This piece joins the upper arm's tube to the elbow joint of a robot. Its datum is the end face of the joint's collar.

On the joint's side the collar has a bore of Ø92, 12 deep, and an outside of Ø104. Ten M4 screws come in radially, 5.75 from the face and every 36°, the first 18° from a slot for a Ø4 key pin.

On the other side stands an aluminium tube, Ø104 outside. Its end is 5 from the datum and is bored to Ø97 over 37. A Ø4 cross hole lies 17.5 from the tube's end, in line with the key slot.

The arm's leads pass through the middle and need Ø60. The elbow drive can load the seam with 215 N·m, in bending or twist. The tube mustn't be softened by heat. We need 200 a year.

All the faces that matter are round and share one axis, so the piece is turned from thick 6061-T6 tube. Heat is ruled out, so it is bonded into the arm's tube and clocked by a cross pin.

The bonded spigot is Ø96.8 and 35 long, which leaves 0.1 mm of adhesive all round. Twist gives a shear of 215 / 0.0484 = 4.4 kN over 10,600 mm², or 0.4 MPa. Bending peaks at twice that, 0.8 MPa, which is still little for a structural epoxy.

A Ø104 rim, 5 high, fills the space between tube and collar. Beyond it a spigot of Ø91.95 × 11.5 enters the collar with 0.05 of play. Here the wall is 8 thick, two diameters of thread for the ten M4. In twist each takes 215 / 0.046 / 10 = 470 N. In bending the load grows with the distance from the middle, and the farthest screw takes up to twice that, 930 N, which an M4 bears easily. Between two of them is the key pin's hole.

Under the bond the wall is only 3 mm, to save weight far out on the arm. The narrowest bore is Ø76, ample for the leads.

The model, in CadQuery:

```python
"""Upper arm end."""

import math
import cadquery as cq

PLAY = 0.05
BOND = 0.2
SEAM_SCREWS = 10
SEAM_ANGLES = [360 / SEAM_SCREWS * (k + 0.5) for k in range(SEAM_SCREWS)]
ELBOW_IN = dict(d=104, bore=92, depth=12, band=11.5, screw=4, rim=8)
UPPER_TUBE_WALL, BOND_L = 4, 35
BORING_STOCK = 0.5
LINK_PIN = 4
UPPER_PIN_ANGLE = 0
UPPER_END_H = 5


def radial(angle, z):
    """A plane whose z points outward from the z axis."""
    a = math.radians(angle)
    return cq.Plane(origin=(0, 0, z), xDir=(0, 0, 1), normal=(math.cos(a), math.sin(a), 0))


def rod(d, z0, z1, plane):
    return cq.Workplane(plane).workplane(offset=z0).circle(d / 2).extrude(z1 - z0)


def seam_threads(collar, z):
    """Ten threads, and between two of them the key pin's hole."""
    r = collar["bore"] / 2
    threads = cq.Workplane()
    for angle in (*SEAM_ANGLES, 0):
        threads.add(rod(collar["screw"], r - collar["rim"] - 1, r, radial(angle, z)))
    return threads


def spigot(collar):
    """Corners of a link's end that goes into a collar, below z = 0."""
    r, end = (collar["bore"] - PLAY) / 2, -collar["depth"] + 0.5
    return [(collar["bore"] / 2 - collar["rim"], end), (r - 1, end), (r, end + 1), (r, 0)]


UPPER_TUBE_BORE = ELBOW_IN["d"] - 2 * (UPPER_TUBE_WALL - BORING_STOCK)  # at its ends
LINK_PIN_REACH = 10

collar = ELBOW_IN
height = UPPER_END_H
tube_r = collar["d"] / 2
bond, bore = (UPPER_TUBE_BORE - BOND) / 2, collar["bore"] / 2 - collar["rim"]
section = [
    *spigot(collar),
    (tube_r, 0),
    (tube_r, height),
    (bond, height),
    (bond, height + BOND_L - 1),
    (bond - 1, height + BOND_L),
    (bond - 3, height + BOND_L),
    (bond - 3, 6),
    (bore, 2),
]

end = cq.Workplane("XZ").polyline(section).close().revolve(360, (0, 0, 0), (0, 1, 0))
for thread in seam_threads(collar, -collar["band"] / 2).vals():
    end = end.cut(cq.Workplane(obj=thread))
end = end.cut(
    rod(LINK_PIN, UPPER_TUBE_BORE / 2 - LINK_PIN_REACH, tube_r, radial(UPPER_PIN_ANGLE, height + BOND_L / 2))
)

result = end
```
